A laboratory tester stands on a trolley that one person rolls about. This part carries sample boxes and paper low in the trolley.

Datum: centre of the part, z 0 at its underside.

- It rests on four rails whose tops are at z 0. They reach from x ±240 to ±280 and from y ±220 to ±260 mm.
- A leg fills each corner. The legs' inner faces are at x ±240 and y ±220. The part is lowered over the legs from above.
- Four brackets hold it down from below. Each has an 8 mm hole, at x ±220, y ±100, and its top is at z 0.
- Load: 150 N, anywhere, with less than 2 mm of sag.
- A bin 180 mm wide swings down over the part, to z 70 at y 110, and low boxes must still fit under it.
- Dry room with tobacco dust, wiped clean.
- 20 a year.

The rails support all four edges, so a flat plate is enough and needs no folded rim to catch dust. I take 4 mm aluminium 5052.

The open span is 480 × 440 mm. With a plate stiffness of 419,000 N mm, 150 N at the middle sags it 0.0125 × 150 × 440² / 419,000 = 0.9 mm. Half the thickness would have an eighth of the bending stiffness and miss the limit.

The plate weighs 3.1 kg; steel of the same thickness would weigh almost three times that on a trolley pushed by hand.

It is laser-cut to 560 × 520 mm, flush with the rails' outer faces. The corner notches stay 0.5 mm off the legs, so the powder-coated plate slides down without scraping. There are no holes: studs welded underneath go into the brackets, and the top stays smooth to wipe.

CAD program (OpenSCAD, mm):

```openscad
// Shelf.

$fn = 96;

PROFILE = 40;
HALF = PROFILE / 2;
WIDTH = 560;
DEPTH = 520;
LEG_X = WIDTH / 2 - HALF;
LEG_Y = DEPTH / 2 - HALF;
SHELF_T = 4;
SEAM = 0.5;

module shelf() {
    linear_extrude(SHELF_T)
        difference() {
            square([WIDTH, DEPTH], center = true);
            for (x = [-LEG_X, LEG_X], y = [-LEG_Y, LEG_Y])
                translate([x, y])
                    square(PROFILE + 2 * SEAM, center = true);
        }
}

shelf();
```
